- What it does: closes the bottom of a round cage under a 3.7 kV grid, lets dead insects fall through, and steadies the lamp.
- Datum: centre of the face that seats on the cage, z up, mm.
- Cage: four bosses, Ø6 at the seat and Ø6.4 higher up, at radius 61.5 and 60, 120, 240 and 300°, for 2.9 screws from below. The cage's band has a Ø139 bore from z 6.5 up, closed by a flange at z 18.
- A removable bowl's lip passes outside; stay within Ø131.
- Lamp above: two Ø17.5 tubes, centres at x ±10.75, tips anywhere from z 1 to 6.5.
- Grid above: Ø60, its foot at z 38.5.
- With the bowl off, a 12 mm finger at 20 N must not get through or round it.
- Damp, washed with a brush.
- Quantity: 100,000 a year.

Insects fall from a Ø60 ring, so the openings matter most there. I cut concentric slots 8.4 mm wide, safely under a finger's 12 mm. The one under the grid runs from radius 26 to 34.4 and is crossed by only six spokes, which leaves openings 29 mm long. Further out there are twelve.

A flat plate would leave a way round its edge. A rim 17 mm high therefore rises inside the cage's band and ends 1 mm under the flange. It overlaps the band by 10.5 mm, leaves a slit of under 5 mm and stiffens the plate. Niches 6.8 mm wide let it pass the bosses.

An oblong cup 11 mm high, with 1.5 mm of play, takes the lamp's tips over their whole range.

The material is black flame-retardant polypropylene, with a 2.5 mm plate. Everything draws up or down, so a plain open-and-shut mould makes it.

The model, in FreeCAD:

```python
"""Guard."""

from math import cos, radians, sin, sqrt, tan

import FreeCAD as App
import Part
from FreeCAD import Vector

WALL = 2.2
DRAFT = 1
CLEAR = 3.3
LEAD_IN = 0.7  # the chamfer under the plate's edge, which centres the bowl on the guard
DRAIN_D = 3
GUARD_SCREW_R = 61.5
GUARD_R, GUARD_T, GUARD_BAR, SPOKES = 65, 2.5, 2.5, 12
GUARD_SLOTS, GUARD_SLOT_W = (15, 26, 37, 48), 8.4  # as wide as the gaps between the cage's louvres, so what flies in falls through
GUARD_SCREW_AT = (60, 120, 240, 300)  # an oblong pattern, so the cup lies along the lamp
STEADY_H, STEADY_PLAY = 11, 1.5
RIM_H, RIM_T, NICHE_W = 17, 2, 6.8  # the rim ends 1 under the cage's flange, with a niche round each boss
TUBE_D = 17.5
TUBE_PITCH = 21.5

ORIGIN, Z = Vector(0, 0, 0), Vector(0, 0, 1)


def polar(r, angle):
    return r * cos(radians(angle)), r * sin(radians(angle))


def slot_wire(pitch, width, z):
    x, r = pitch / 2, width / 2
    a, b, c, d = Vector(-x, -r, z), Vector(x, -r, z), Vector(x, r, z), Vector(-x, r, z)
    return Part.Wire([
        Part.LineSegment(a, b).toShape(),
        Part.Arc(b, Vector(x + r, 0, z), c).toShape(),
        Part.LineSegment(c, d).toShape(),
        Part.Arc(d, Vector(-x - r, 0, z), a).toShape(),
    ])


def drafted_slot(pitch, width, height, draft):
    """A slot that stands on XY and narrows upwards by the draft angle."""
    top = width - 2 * height * tan(radians(draft))
    return Part.makeLoft([slot_wire(pitch, width, 0), slot_wire(pitch, top, height)], True, True)


def flipped(p):
    return Vector(-p.x, p.y, p.z)


GUARD_SCREWS = [polar(GUARD_SCREW_R, a) for a in GUARD_SCREW_AT]

slots = []
# Every other spoke stops short, which leaves long slots under the grid.
for r, count in zip(GUARD_SLOTS[1:], (SPOKES // 2, SPOKES, SPOKES)):
    ring = Part.makeCylinder(r + GUARD_SLOT_W, GUARD_T, Vector(0, 0, -GUARD_T))
    ring = ring.cut(Part.makeCylinder(r, GUARD_T, Vector(0, 0, -GUARD_T)))
    spoke = Part.makeBox(GUARD_R, GUARD_BAR, GUARD_T, Vector(r - 1, -GUARD_BAR / 2, -GUARD_T))
    ring = ring.cut([spoke.rotated(ORIGIN, Z, i * 360 / count) for i in range(count)])
    for slot in ring.Solids:
        corners = [e for e in slot.Edges if e.BoundBox.ZLength > GUARD_T / 2]
        slots.append(slot.makeFillet(1, corners))

# The straight sides of the innermost slots run tangent into their arcs; all other corners are rounded.
inner_r = GUARD_SLOTS[0] + 0.1
outer_r = GUARD_SLOTS[0] + GUARD_SLOT_W
end = Vector(TUBE_PITCH / 2, 0, 0)
x = ((outer_r - 1) ** 2 - (inner_r + 1) ** 2 + end.x ** 2) / (2 * end.x)
corner = Vector(x, sqrt((outer_r - 1) ** 2 - x ** 2), 0)  # centre of the rounding
side = end + Vector(0, inner_r, 0)
inner = end + (corner - end).normalize() * inner_r
outer = corner * (outer_r / (outer_r - 1))
inner_mid = end + ((side - end) + (inner - end)).normalize() * inner_r
tip = corner + ((inner - corner) + (outer - corner)).normalize()
outline = Part.Wire([
    Part.LineSegment(flipped(side), side).toShape(),
    Part.Arc(side, inner_mid, inner).toShape(),
    Part.Arc(inner, tip, outer).toShape(),
    Part.Arc(outer, Vector(0, outer_r, 0), flipped(outer)).toShape(),
    Part.Arc(flipped(outer), flipped(tip), flipped(inner)).toShape(),
    Part.Arc(flipped(inner), flipped(inner_mid), flipped(side)).toShape(),
])
slot = Part.Face(outline).extrude(Vector(0, 0, -GUARD_T))
slots += [slot, slot.rotated(ORIGIN, Z, 180)]

# The rim stands up inside the cage's band: it stiffens the edge and shuts the way round it to a finger.
flare = RIM_H * tan(radians(DRAFT))
rim = Part.makeCone(GUARD_R, GUARD_R - flare, RIM_H)
bore = Part.makeCone(GUARD_R - RIM_T, GUARD_R - RIM_T + flare, RIM_H)
niche_pitch = 2 * (GUARD_R - GUARD_SCREW_R)
niche = drafted_slot(niche_pitch, NICHE_W, RIM_H, -DRAFT).translated(Vector(GUARD_R, 0, 0))
niche_wall = drafted_slot(niche_pitch, NICHE_W + 2 * RIM_T, RIM_H, DRAFT).translated(Vector(GUARD_R, 0, 0))
for a in GUARD_SCREW_AT:
    rim = rim.cut(niche.rotated(ORIGIN, Z, a))
    bore = bore.cut(niche_wall.rotated(ORIGIN, Z, a))
rim = rim.cut(bore)

guard = Part.makeCylinder(GUARD_R, GUARD_T, Vector(0, 0, -GUARD_T))
guard = guard.makeChamfer(LEAD_IN, [e for e in guard.Edges if e.BoundBox.ZMax < -GUARD_T / 2])
holes = [Part.makeCylinder(CLEAR / 2, GUARD_T, Vector(x, y, -GUARD_T)) for x, y in GUARD_SCREWS]
holes.append(Part.makeCylinder(DRAIN_D, GUARD_T, Vector(0, 0, -GUARD_T)))
guard = guard.cut(slots + holes).fuse(rim)

# The cup that steadies the lamp's tips.
guard = guard.fuse(drafted_slot(TUBE_PITCH, TUBE_D + STEADY_PLAY + 2 * WALL, STEADY_H, DRAFT))
guard = guard.cut(drafted_slot(TUBE_PITCH, TUBE_D + STEADY_PLAY, STEADY_H, -2 * DRAFT))

result = guard.removeSplitter()
Part.show(result)
```
